- Closes the back of a small walking robot's pelvis, carries the rear bearing of both hips and holds the stop switch.
- Datum: midway between the hip axes; x sideways, z up.
- Hip bushes, 5.55 mm outside: (±29, 0).
- Four tabs with M2 threads, in one plane with the bushes' seats: (±34.5, 37.4) and (±35, 70.9).
- Snap-in rocker switch on the midline: cut-out 13.6 × 9 mm, bezel 15 × 10.5 mm. It must sit under a deck whose underside is at z = 46.7.
- 21 servo leads come out backward above z = 51, within x = ±30.
- Two 6.4 mm cable bundles are tied down on each side at (±35, 58.9).
- A shelf limits the height to z = 76.4.
- Load: the robot's whole 21 N on one hip.
- Dry indoor use; 200 a year.

The tabs and both bearings lie in one plane, so the part can be a flat plate with no folds. It is laser cut from 1.2 mm 5052 aluminium. With 21 N on one bush, the hole's wall bears 21 / (5.5 × 1.2) = 3.2 MPa, so the thickness is ample.

Two lugs reach down to the hips, with at least 2.5 mm of metal round each 5.5 mm hole. Between them hangs a tongue 21 mm wide, which leaves 3.7 mm on each side of the switch's cut-out. The cut-out ends at z = 46.2, so the switch body clears the deck.

Above z = 50.4 the plate is open for 61 mm across, and the servo leads leave there. The two uprights beside this notch reach the upper tabs. Each has two 3 mm holes, 15 mm apart, through which one tie holds both bundles.

The model, in build123d:

```python
"""Back plate. Carries the hips' rear pivots, and the stop switch in a tongue between them; the leads come out through its notch.

Drawn from the floor: the brief's datum is at z = 152.1 (HIP_ROLL_Z), and the plate's front face at y = 31.4."""

from build123d import *

T = 1.2
CLEAR = 2.2
FOLD_PLAY = 0.25  # between a servo and each of two folded walls
CASE_PLAY = 0.4  # between a servo and the floor, bridge or servo that lies along it: its boss and screws alone place it
SERVO_L = 39
SERVO_W = 20
HALF = SERVO_W / 2  # also from the output to the near end
TAIL = SERVO_L - HALF
LUG_R = 6
PIVOT_HOLE = 5.5
FLANGE_T = 0.5
FLOAT = 0.45  # each way along the pivot, for the scatter of both brackets' folds and of the horn's seat
PIVOT_GAP = FLANGE_T + FLOAT
ANKLE_Z = 38.5
SHIN = 73.5
THIGH = 60.5
CROSS = SERVO_W + CASE_PLAY
TRUNK = 66
KNEE_Z = ANKLE_Z + SHIN
HIP_Z = KNEE_Z + THIGH
HIP_ROLL_Z = HIP_Z - CROSS
WAIST_Z = HIP_ROLL_Z + TRUNK
HIP_X = 29
FAR = TAIL + FOLD_PLAY
FAR_PIVOT = FAR + T + PIVOT_GAP
BESIDE = HALF + CASE_PLAY  # from a servo's output to a wall along its flank
SHELF_Z = WAIST_Z + BESIDE
DECK_Z = 200
LUG_IN, LUG_OUT = 25, 45
DECK_SCREWS = [(-34.5, 189.5), (34.5, 189.5)]
SHELF_SCREWS = [(-35, SHELF_Z - 5.5), (35, SHELF_Z - 5.5)]
TIE_X = 35
TIE_Z = 211
TIE_SPAN = 15
STOP_Z = 193.8
STOP_HOLE = (13.6, 9)


def front(y):
    """Drawn in x and z; the wall lies in front of y."""
    return Plane.XZ.offset(-y)


def outline(*corners, mode=Mode.ADD):
    """A polygon of corners (u, v), or (u, v, radius)."""
    points = [Vector(*c[:2]) for c in corners]
    if sum(a.cross(b).Z for a, b in zip(points, points[1:] + points[:1])) < 0:
        return outline(*corners[::-1], mode=mode)
    face = Face(Wire.make_polygon(points))
    for point, corner in zip(points, corners):
        if corner[2:]:
            face = face.fillet_2d(corner[2], [face.vertices().sort_by_distance(point)[0]])
    add(face, mode=mode)


def both_sides(*corners):
    """The corners of one half, and their mirror image."""
    return [*corners, *[(-u, *rest) for u, *rest in corners[::-1]]]


def holes(diameter, *places):
    with Locations(*places):
        Circle(diameter / 2, mode=Mode.SUBTRACT)


ARCH, HEEL = (LUG_IN, 194.5, 3), (LUG_IN, 165, 2)  # between the lugs that carry the hips
FLANK = [(LUG_OUT, 198, 1), (39.5, 202, 2), (39.5, SHELF_Z - 6.5, 2)]

tongue = [(10.5, STOP_Z - 7.5, 2), (10.5, ARCH[1], 2)]
with BuildPart() as plate:
    with BuildSketch(front(FAR_PIVOT + T)):
        outline(*both_sides(*tongue, ARCH, HEEL, (HIP_X - LUG_R, HIP_ROLL_Z - LUG_R, 5), (HIP_X + LUG_R, HIP_ROLL_Z - LUG_R, 4), (LUG_OUT, 165, 3), *FLANK[:2], (39.5, SHELF_Z - 1, 2),
                            (30.5, SHELF_Z - 1, 2), (30.5, DECK_Z + 2.5, 5)))
        holes(PIVOT_HOLE, (-HIP_X, HIP_ROLL_Z), (HIP_X, HIP_ROLL_Z))
        holes(CLEAR, *DECK_SCREWS, *SHELF_SCREWS)
        holes(3, *[(i * TIE_X, TIE_Z + j * TIE_SPAN / 2) for i in (-1, 1) for j in (-1, 1)])
        with Locations((0, STOP_Z)):
            Rectangle(*STOP_HOLE, mode=Mode.SUBTRACT)  # the panel cut-out of a KCD11 rocker
    extrude(amount=T)

result = plate.part
```
